In these snips a roller on the hand lever pushes the slotted tail of the moving blade. The pin holds that roller. Distances run backwards from the lever's rear face.

- Lever: 3.42 mm thick, 5.5 mm hole, countersunk to 7.9 mm at 90° in front. Another plate passes 0.2 mm in front of it, so nothing may stand proud.
- Roller: 10 mm outside, 7 mm bore, 4.7 mm long; must turn freely and stay on.
- Blade's tail: between 1.4 and 4.7 mm, with a slot 10.15 mm wide. It is laid on from behind after the pin is fitted.
- Side load: 1.24 kN at 3.05 mm.
- Greased; the fixing must last the tool's life.
- Needed: 40,000 a year.

The load hangs 3 mm off the lever, so bending of the tenon decides the size: 1,240 N × 3.05 mm / 16.3 mm³ = 232 MPa in the 5.5 mm section. Cold-headed C10C carries this and is still soft enough to peen, so it is not hardened.

The shank is 6.88 mm in the roller's 7 mm bore. It is 4.9 mm long, which leaves the roller 0.2 mm of end play. The shoulder stops on the lever, so peening cannot pinch the roller.

The head has two limits. It must be wider than the 7 mm bore to keep the roller, and narrower than the 10.15 mm slot so that the tail can be laid over it. At 9 mm it does both; it is 1.2 mm thick.

In front, the tenon spreads into the countersink and ends 0.2 mm below the lever's face.

The part in CadQuery (millimetres):

```python
"""Drive pin."""

import cadquery as cq

PLATE = 3.42  # 10 gauge cold-rolled strip
PLAY = 0.12
PEEN_DEEP = 0.2  # peened ends lie under the plates' faces
PIN_SEAT, PIN_SINK, PIN_HEAD_D, PIN_HEAD = 5.5, 7.9, 9, 1.2
ROLLER_BORE = 7
ROLLER_LONG = 4.7
ROLLER_END = 0.1


def turned(*runs):
    """Revolved from runs of (r, z) points."""
    return cq.Workplane("XZ").polyline(sum(runs, [])).close().revolve(360, (0, 0), (0, 1))


def tenon(seat, sink, thick=PLATE):
    """From the shoulder at z = 0 down through a plate, peened into a countersink."""
    return [(seat / 2, 0), (seat / 2, (sink - seat) / 2 - thick), (sink / 2 - PEEN_DEEP, PEEN_DEEP - thick), (0, PEEN_DEEP - thick)]


def flat_head(head_d, head, bore, long):
    """A flat head, and the shank that runs in bore, down to the shoulder."""
    return [(0, long + head), (head_d / 2, long + head), (head_d / 2, long), ((bore - PLAY) / 2, long), ((bore - PLAY) / 2, 0)]


DRIVE_PIN = flat_head(PIN_HEAD_D, PIN_HEAD, ROLLER_BORE, ROLLER_LONG + 2 * ROLLER_END), tenon(PIN_SEAT, PIN_SINK)

result = turned(*DRIVE_PIN)
```
